- Pressed down by hand, it clamps a glass cassette against a gasket: 55 N, over the last 0.6 of squeeze. The gel must stay visible.
- Datum: the cassette's outer face; heights from the core's feet.
- Cassette: may be pressed only over its spacers, 41.5 to 54 either side of the middle. It can be 0.5 thicker or thinner.
- Core: a pocket 108.5 wide, floor 2.5 up. Flanges from 49 outward face the glass with two 6° ramps: 5.9 to 8.0 away at 2.5 to 22.5 up, and 13.3 to 15.4 away at 42 to 62 up.
- Casting cam: presses down within 6 of the middle, 20.5 up, from 4.4 to 12.9 off the glass; up to 33 N.
- Tank: its wall passes 10 from the glass within 46 of the middle, as the core is lowered.
- Pulled out by wet fingers, about 18 N.
- 10,000 a year.

Clear PC, injection moulded, lets the user see the gel and is tough enough for ramps that are loaded again and again.

The piece is a 3 mm panel with deep side legs. The legs carry two 6° faces that match the flanges, each with 15 mm of contact, or 10 mm on the thicker cassette. Its foot stops 5 mm above the pocket's floor, so it can sink to take up 5 x tan 6° = 0.5 mm of thin cassette; a cassette 0.5 mm thicker raises it 4.8 mm. Only the ramps stop it.

A relief 85 mm wide and 0.6 mm deep keeps the panel off the gel and leaves a 10.5 mm strip over each spacer.

The cam bears on a ledge 80 mm long, on three sloping-ended skids that guide it past the tank's rim. Ledge and top bar reach 9 mm from the glass, inside the 10 mm. The bar's underside gives the fingers a hook.

The part in CadQuery (millimetres):

```python
"""Wedge. z = 0 bears on the glass; y is the height over the core's feet. It stops on its ramps alone."""

from math import cos, radians, tan
import cadquery as cq

FINE_DRAFT = 0.6
CORNER_R = 1.5
RIB_T = 2
CORE_H = 93
FACE_Y = 13.5
WING_H = 62
WING_Y = 38.5
FLANGE_T = 4
LEDGE = 2.5
RAMP_ANGLE, RAMP_L, RAMP_Y, TAKE_UP = 6, 20, 25, 5  # the ramps inside the wings, on which a wedge locks, and the travel that it has left
GROOVE_DEPTH = 2
GASKET_H = 3.2
GASKET_SQUEEZE = 0.6  # the lip seals from 0.2 on; here it lies on the core's face, and presses with about 55 N
GLASS_T = 2
GEL_L = 83
THIN_GEL = 1
GLASS_Y = FACE_Y - GROOVE_DEPTH + GASKET_H - GASKET_SQUEEZE
WEDGE_Y = GLASS_Y + 2 * GLASS_T + THIN_GEL
WEDGE_L, WEDGE_FOOT, WEDGE_TOP, WEDGE_T, WEDGE_BAR, WEDGE_RELIEF = 106, LEDGE + TAKE_UP, 88, 3, 9, 0.6
SHOULDER_LOW, SHOULDER_HIGH, CAM_LEDGE_L, SKID_PITCH = 72, 80, 80, 38
CAM_LEDGE_R = 0.5  # at the ledge's root, as large as the cam allows
DECK = 14
AXIS_Z = DECK + 42
CAM_D = 38
CAM_THROW = 6
CAM_SET = 65  # degrees short of dead centre on a 1.0 gel: the eccentric locks by friction, and has 3.5 left for a wedge that sits lower
CAM_LEDGE_Z = AXIS_Z - DECK - CAM_D / 2 - CAM_THROW * cos(radians(CAM_SET)) + 0.1  # 0.1 for the draft of cam and ledge


def rise(length, angle):
    return length * tan(radians(angle))


def ramps(lag=0.0):
    """The (y, z) corners of a lower and an upper ramp; a wedge's lag keeps it clear of the steeper stretch between them."""
    top, low, high = WING_Y - FLANGE_T, RAMP_L + lag, RAMP_L - lag
    return [(RAMP_Y, LEDGE), (RAMP_Y + rise(low, RAMP_ANGLE), LEDGE + low), (top - rise(high, RAMP_ANGLE), WING_H - high), (top, WING_H)]


thick, back = WING_Y - FLANGE_T - WEDGE_Y, WEDGE_RELIEF + WEDGE_T

profile = (
    cq.Workplane("YZ")
    .polyline([
        (LEDGE, 0),
        *[(z, y - WEDGE_Y) for y, z in ramps(TAKE_UP)],
        (SHOULDER_LOW, thick),
        (SHOULDER_HIGH, WEDGE_BAR),
        (CORE_H, WEDGE_BAR),
        (CORE_H, 0),
    ])
    .close()
    .extrude(WEDGE_L, both=True)
)

# the hollow is drawn at its wide, open end and narrows towards the floor
flare = 2 * rise(thick, FINE_DRAFT)
hollow = (
    cq.Workplane("XY", origin=(0, (WEDGE_TOP - WEDGE_T) / 2, back + thick))
    .rect(WEDGE_L - 2 * WEDGE_T - 1 + flare, WEDGE_TOP - WEDGE_T + flare)
    .extrude(-thick, taper=FINE_DRAFT)
    .edges("not >Z")
    .fillet(CORNER_R)
)

relief = cq.Workplane("XY").box(GEL_L + 2, 3 * CORE_H, WEDGE_RELIEF, centered=(True, True, False))  # it presses over the spacers only

# the cam's ledge, on skids that slide off the tank's rim
skids = (
    cq.Workplane("XY", origin=(0, (WEDGE_FOOT + CAM_LEDGE_Z) / 2, back))
    .rarray(SKID_PITCH, 1, 3, 1)
    .rect(RIB_T, CAM_LEDGE_Z - WEDGE_FOOT)
    .extrude(WEDGE_BAR - back, taper=FINE_DRAFT)
)
skid_slope = (
    cq.Workplane("YZ")
    .polyline([
        (WEDGE_FOOT + 1, back),
        (CAM_LEDGE_Z - WEDGE_T, WEDGE_BAR),
        (CORE_H, WEDGE_BAR),
        (CORE_H, back),
    ])
    .close()
    .extrude(WEDGE_L, both=True)
)
ledge = (
    cq.Workplane("XY", origin=(0, CAM_LEDGE_Z - WEDGE_T / 2, back))
    .rect(CAM_LEDGE_L, WEDGE_T)
    .extrude(WEDGE_BAR - back, taper=FINE_DRAFT)
    .union(skids)
    .intersect(skid_slope)
)

wedge = (
    cq.Workplane("XY", origin=(0, (WEDGE_FOOT + WEDGE_TOP) / 2, 0))
    .rect(WEDGE_L, WEDGE_TOP - WEDGE_FOOT)
    .extrude(thick + 1, taper=FINE_DRAFT)
    .intersect(profile)
    .cut(hollow)
    .cut(relief)
    .union(ledge)
    .edges(cq.selectors.NearestToPointSelector((0, CAM_LEDGE_Z, back)))
    .fillet(CAM_LEDGE_R)
)

result = wedge
```
